Design the rim for the wheels of a small teaching robot: 4,000 a year, with a bright, metallic look. Distances run from the wheel's mid-plane, outward positive; the wheel is 31 wide.

- Drive: a 12 mm hexagon, 6 long, whose end face lies at +1.5. An M4 × 8 screw with an 8 mm head and a 7 × 1.2 spring washer goes into it from outside and needs at least 4 mm of thread.
- Tyre: a rubber bead each side, 2.5 wide, between 11.35 and 13.85 from the mid-plane, with an inner radius of 27. It is stretched on and glued.
- A foam ring, 20 wide, lies between the beads.
- Torque 0.69 N m; load 50 N for short runs.
- Customers change wheels often.

At 4,000 a year a mould pays, and ABS both moulds well and takes bright plating. The mould opens along the axle; two slides form the tyre's seats, which are undercut.

Each seat is a groove 2.6 mm wide at 27.5 mm radius, so the bead sits stretched with room for glue on its flanks. A lip of 30.25 mm radius holds it outside and a rib of 29 mm inside. The foam lies between the ribs.

The hexagonal socket is 12.15 mm across flats and 5.5 mm deep, with 0.6° of draft. Under the screw 2.5 mm of ABS is clamped, which with the washer leaves 4.3 mm of screw for the thread.

Five spokes, 9 mm wide and 2.2 mm thick, join hub and barrel; at full torque each sees about 7 N sideways. Most short walls are drafted and most inside corners rounded. Straight walls would drag on the steel as the mould opens, so the five windows between the spokes, the five small ribs round the screw's well and the screw's hole have 1° of draft as well. Windows and ribs come free of the mould's outer half; the hole comes free with the socket's core, and widens toward it from 4.5 to 4.6 mm. The ribs' feet, which would be sharp notches, have a radius of 0.3 mm along the dish's floor. The ribs' ends run into the boss and the dish's slope with sharp corners, and the six corners between the socket's walls are sharp too.

The part in build123d (millimetres):

```python
"""Rim."""

from build123d import *

WHEEL_W = 31
WHEEL_GAP = 1.5  # between a side rail and its wheels
M4_CLEAR = 4.5
RAIL_T = 3
EDGE = 0.3  # broken edges and lead-ins
HEX_AF = 12
HEX_PLAY = 0.15
COUPLING_L = 18
COUPLING_GAP = 0.5
LIP_R, LIP_T, SEAT_R, BARREL_R = 30.25, 1.6, 27.5, 26
LAND_W, LAND_DROP, LEDGE_DEPTH, LEDGE = 1.2, 0.5, 3.6, 0.4  # steps of the rim's face
LEAN, RIM_FILLET = 0.1, 0.5  # draft across a short wall; inside corners
BEAD_W, BEAD_RIB_R, BEAD_RIB_T = 2.6, 29, 1.2
WEB_DEPTH, WEB_T = 8.6, 2.2
DOME_R, DISH_R, DISH_FLOOR_R, DOME_DEPTH, DISH_DEPTH = 19.3, 12.3, 9.8, 5.8, 9
BOSS_R, WELL_R, BOSS_DEPTH = 7, 5.7, 5
HUB_R, HUB_WEB, SOCKET_L, SOCKET_DRAFT = 8.6, 2.5, 5.5, 0.6
SPOKES, SPOKE_W, WINDOW_R, WINDOW_DRAFT, DISH_RIB_T, DISH_FOOT_R = 5, 9, 2.6, 1, 1.2, 0.3
COUPLING_OUT = RAIL_T + COUPLING_GAP  # from the gearbox's face
WHEEL_OUT = RAIL_T + WHEEL_GAP + WHEEL_W / 2
FACE_Z = WHEEL_W / 2
SOCKET_Z = COUPLING_OUT + COUPLING_L - WHEEL_OUT  # floor of the rim's hexagon
BEAD_Z = FACE_Z - LIP_T


def rim_section():
    """Half the rim's cross-section, from the screw's hole out over the face and back underneath."""
    web, dome, dish, boss, ledge, land = (FACE_Z - depth for depth in (WEB_DEPTH, DOME_DEPTH, DISH_DEPTH, BOSS_DEPTH, LEDGE_DEPTH, LAND_DROP))
    seat, rib, hub, bore = SOCKET_Z + HUB_WEB, BEAD_Z - BEAD_W, SOCKET_Z - SOCKET_L, BARREL_R - LEDGE
    well_root, boss_root, barrel_root = (WELL_R - 2 * LEAN, seat), (BOSS_R + LEAN, dish), (bore, web)
    barrel_under, dome_under, hub_root = (bore, web - WEB_T), (DISH_R + 1, dome - WEB_T), (HUB_R + 2 * LEAN, dish - WEB_T + 2 * LEAN)
    face = [(M4_CLEAR / 2, seat), well_root, (WELL_R, boss), (BOSS_R - LEAN, boss), boss_root, (DISH_FLOOR_R, dish), (DISH_R, dome), (DISH_R + 1, dome)]
    flange = [(DOME_R, web), barrel_root, (bore + 2 * LEAN, ledge - LEDGE), (BARREL_R + LEAN, ledge), (BARREL_R + 1.5 * LEAN, land - LAND_DROP), (BARREL_R + LEAN + LAND_DROP, land),
              (LIP_R - LAND_W - EDGE, land), (LIP_R - LAND_W, FACE_Z), (LIP_R - EDGE, FACE_Z), (LIP_R, FACE_Z - EDGE)]
    bead = [(LIP_R, BEAD_Z + LEAN), (SEAT_R, BEAD_Z), (SEAT_R, rib), (BEAD_RIB_R, rib - LEAN), (BEAD_RIB_R, rib - BEAD_RIB_T + LEAN), (SEAT_R, rib - BEAD_RIB_T)]
    inner_bead = [(r, -z) for r, z in reversed(bead)]
    under = [(LIP_R, -FACE_Z), (BARREL_R + LEDGE, -FACE_Z), (BARREL_R, LEDGE - FACE_Z), barrel_under, (DOME_R - WEB_T / 3, web - WEB_T), dome_under,
             (DISH_FLOOR_R + 1, hub_root[1]), hub_root, (HUB_R, hub), (M4_CLEAR / 2 + 1.5 * LEAN, hub)]
    with BuildSketch() as section:
        with BuildLine():
            Polyline(*flange, *bead, *inner_bead, *under, *face)
            TangentArc(face[-1], flange[0], tangent=(1, -0.12))
        make_face()
        for corner in (well_root, boss_root, barrel_root, barrel_under, dome_under, hub_root, *(p for p in bead + inner_bead if p[0] == SEAT_R)):
            fillet(section.vertices().sort_by_distance(corner)[0], RIM_FILLET)
    return section.sketch


def dish_rib_section():
    """Across one of the dish's ribs: drafted sides, and rounded feet that start just under the dish's floor."""
    top, foot = FACE_Z - DOME_DEPTH - LEDGE, FACE_Z - DISH_DEPTH - LEAN / 5
    half, root, wide = DISH_RIB_T / 2, DISH_RIB_T / 2 + LEAN / 2, DISH_RIB_T
    with BuildSketch() as section:
        Polygon((-half, top), (-root, foot), (-wide, foot), (-wide, foot - LEAN), (wide, foot - LEAN), (wide, foot), (root, foot), (half, top), align=None)
        for side in (-1, 1):
            fillet(section.vertices().sort_by_distance((side * root, foot))[0], DISH_FOOT_R)
    return section.sketch


with BuildPart() as rim:
    revolve(Plane.XZ * rim_section(), Axis.Z)
    with BuildSketch(Plane.XY.offset(FACE_Z - WEB_DEPTH + 1)) as windows:
        Circle(BARREL_R - LEDGE - RIM_FILLET - LEAN)
        Circle(DOME_R + LEAN, mode=Mode.SUBTRACT)
        with PolarLocations(DOME_R, SPOKES):
            Rectangle(DOME_R, SPOKE_W, mode=Mode.SUBTRACT)
        fillet(windows.vertices(), WINDOW_R)
    extrude(amount=-WEB_T - 2, taper=WINDOW_DRAFT, mode=Mode.SUBTRACT)
    for k in range(SPOKES):
        across = Plane.YZ.offset((BOSS_R + DISH_R) / 2 - 2 * LEAN) * dish_rib_section()
        extrude(Rot(0, 0, 360 / SPOKES * k) * across, (DISH_R - BOSS_R) / 2, both=True)
    with BuildSketch(Plane.XY.offset(SOCKET_Z)):
        RegularPolygon((HEX_AF + HEX_PLAY) / 2, 6, major_radius=False)
    extrude(amount=-SOCKET_L, taper=-SOCKET_DRAFT, mode=Mode.SUBTRACT)
    fillet(rim.faces().filter_by(Plane.XY).filter_by_position(Axis.Z, SOCKET_Z - LEAN, SOCKET_Z + LEAN)[0].outer_wire().edges(), EDGE)
    chamfer(rim.faces().filter_by(Plane.XY).sort_by_distance((0, 0, SOCKET_Z - SOCKET_L - HUB_R))[0].inner_wires()[0].edges(), EDGE)

result = rim.part
```
